This cover keeps spray and rain off the electronics on top of a washing drone's deck; 300 are needed a year. Heights count from the level of the arms' axes, distances from the vertical centre line. The deck's top face is at +29 and its underside at -29; its edge is an octagon, 183.5 mm out on four sides and 222.5 mm on the four diagonals, where 58 mm wide ears run on out to 234. A foam strip on the deck's top edge seals against the cover's inside. On each of the four sides a boss with an M3 thread ends 185.8 mm out at height 0. The flight controller reaches +63 over the middle, and a satellite antenna 118 mm from the centre reaches +45 and must receive through the cover. Stay below +120; blades sweep outside a radius of 305. It sees downwash, sun and detergent.

The antenna rules out metal, and sun rules out plain ABS, so I use ASA. At 300 a year I vacuum form 4 mm sheet over one raised tool, then rout and drill it. The cover has about 0.26 m² of surface over a footprint of 0.14 m², so the sheet is stretched 1.9 times and ends near the drawn 2 mm on average, thicker on top and thinner toward the hem; 2 mm sheet would end at about 1.1 mm. The tool shapes the inside, so the gaps to the deck and the bosses don't depend on the wall.

The skirt leans in by 3° to leave the tool. At height 0 its outside is 188 mm out on the sides and 227 on the diagonals, which leaves about 1 mm to the deck's edge at +29. It runs down to -27, so it covers the deck's sides almost fully. Four notches, 60 mm wide and up to +30, pass the ears with 1 mm to spare.

Above the skirt, sloping facets stiffen the thin sheet and shed water. They end in a flat square top at +99, set on its corner. Outer edges are rounded by 6 mm, so the sheet isn't drawn thin over sharp corners. Four 3.4 mm holes at height 0 take screws into the bosses.

CAD program (build123d, mm):

```python
"""Canopy."""

import functools
import math
from build123d import *

CLEAR = {3: 3.4, 4: 4.5, 5: 5.5, 6: 6.6}
CANOPY_WALL, CANOPY_ROUND, CANOPY_DRAFT = 2, 6, 3
CANOPY_FLAT, CANOPY_CORNER = 188, 227  # at the height of the arms' axes
CANOPY_HEM, CANOPY_EAVE, CANOPY_TOP = -27, 63, 99
CANOPY_POINT, CANOPY_PITCH = 163, 28.5
NOTCH_W, NOTCH_TOP = 60, 30
BOTTOM = (Align.CENTER, Align.CENTER, Align.MIN)
TOP = (Align.CENTER, Align.CENTER, Align.MAX)


def polar(length, angle):
    return length * math.cos(math.radians(angle)), length * math.sin(math.radians(angle))


def facing(point, way):
    """A place whose z points that way."""
    return Plane(origin=point, z_dir=way).location


def bore(point, way, d, depth):
    """A flat-bottomed hole from a point along a way."""
    with Locations(facing(point, way)):
        Cylinder(d / 2, depth, align=BOTTOM, mode=Mode.SUBTRACT)


@functools.cache
def canopy_body(wall):
    """The canopy filled in, less a wall; it runs on below the hem. z is measured from the arms' axes."""
    lean = math.tan(math.radians(CANOPY_DRAFT))
    eave = CANOPY_FLAT - CANOPY_EAVE * lean
    facets = [((CANOPY_FLAT, 0), (1, lean), 0), ((CANOPY_CORNER, 0), (1, lean), 45),
              ((CANOPY_POINT, CANOPY_TOP), (CANOPY_TOP - CANOPY_EAVE, eave - CANOPY_POINT), 0),
              ((CANOPY_POINT / math.sqrt(2), CANOPY_TOP), polar(1, 90 - CANOPY_PITCH), 45)]
    with BuildPart() as body:
        with Locations((0, 0, CANOPY_TOP - CANOPY_ROUND)):
            Box(3 * CANOPY_FLAT, 3 * CANOPY_FLAT, CANOPY_TOP - CANOPY_HEM + 20, align=TOP)
        for (r, z), (out, up), first in facets:
            for k in range(4):
                normal = Vector(*polar(out, first + 90 * k), up).normalized()
                split(bisect_by=Plane(Vector(*polar(r, first + 90 * k), z) - normal * CANOPY_ROUND, z_dir=normal), keep=Keep.BOTTOM)
        offset(amount=CANOPY_ROUND - wall, kind=Kind.ARC)
    return body.part


with BuildPart() as canopy:
    add(canopy_body(0))
    add(canopy_body(CANOPY_WALL), mode=Mode.SUBTRACT)
    split(bisect_by=Plane.XY.offset(CANOPY_HEM))
    with BuildSketch(Plane.XY.offset(NOTCH_TOP)):
        with PolarLocations(CANOPY_CORNER, 4, 45):
            Rectangle(30, NOTCH_W)
    extrude(amount=CANOPY_HEM - NOTCH_TOP, mode=Mode.SUBTRACT)
    for k in range(4):
        bore((*polar(CANOPY_FLAT + 5, 90 * k), 0), (*polar(-1, 90 * k), 0), CLEAR[3], 12)

result = canopy.part
```
